Where a steriliser's hot vessel comes up through its sheet-metal deck, a gap of 1.5 mm is left all round. Spilt media must not run through it onto the wiring below. Design the part that closes it, 300 a year.

Positions are from the vessel's axis, with y to the rear:
- The vessel's rim is a 514 mm circle. Four lugs, 42 mm wide, stand out from it on the diagonals to radius 272. At the rear a hinge base 110 mm wide reaches y 320. All have upright sides at this height.
- The deck's flat underside surrounds them, its opening 1.5 mm away everywhere.
- A frame rail lies directly under the deck at the front, its near face at y -276.8.
- The deck is lowered over the fixed vessel from above, with this part already on it.
- The rim reaches 138 °C. The deck stays much cooler, and the two move slightly against each other.

A hot rim and a cooler deck that move against each other call for something soft between them. Silicone bears 138 °C, and a flat 3 mm sheet is enough, because only spills and no pressure have to be held back. It is laser cut in one piece, so this awkward outline needs no mould.

The inner edge follows the rim, lugs and hinge base, but is cut 0.5 mm inside them all round. It therefore presses on the metal as the deck comes down. That also sets how well the deck must be centred: beyond 0.5 mm, the grip is lost on one side.

The outer edge lies 15 mm outside the same outline. Less the 1.5 mm gap, 13.5 mm lie against the deck, a good width for silicone adhesive. At the front the seal ends at y -272, still 4.8 mm clear of the frame rail.

CAD program (build123d, mm):

```python
"""Deck seal."""

from build123d import *

FLANGE_D = 514
HEAVY_T = 15  # plate of the lugs and the hinge
LUG_ANGLES = (45, 135, 225, 315)
LUG_W = 42
LUG_R = FLANGE_D / 2
SEAL_T, SEAL_W, SEAL_GRIP = 3, 15, 0.5  # under the deck
HINGE_Y = 290
HINGE_W = 110


def rim_outline(out):
    """The flange with its lugs and hinge base, so much larger all round."""
    with BuildSketch(mode=Mode.PRIVATE) as outline:
        Circle(FLANGE_D / 2 + out)
        with PolarLocations(LUG_R, len(LUG_ANGLES), LUG_ANGLES[0]):
            RectangleRounded(2 * (HEAVY_T + out), LUG_W + 2 * out, max(out, 1))
        with Locations((0, HINGE_Y - 10)):
            RectangleRounded(HINGE_W + 2 * out, 80 + 2 * out, max(out, 1))
    return outline.sketch


with BuildPart() as seal:
    with BuildSketch():
        add(rim_outline(SEAL_W))
        add(rim_outline(-SEAL_GRIP), mode=Mode.SUBTRACT)
    extrude(amount=SEAL_T)

result = seal.part
```
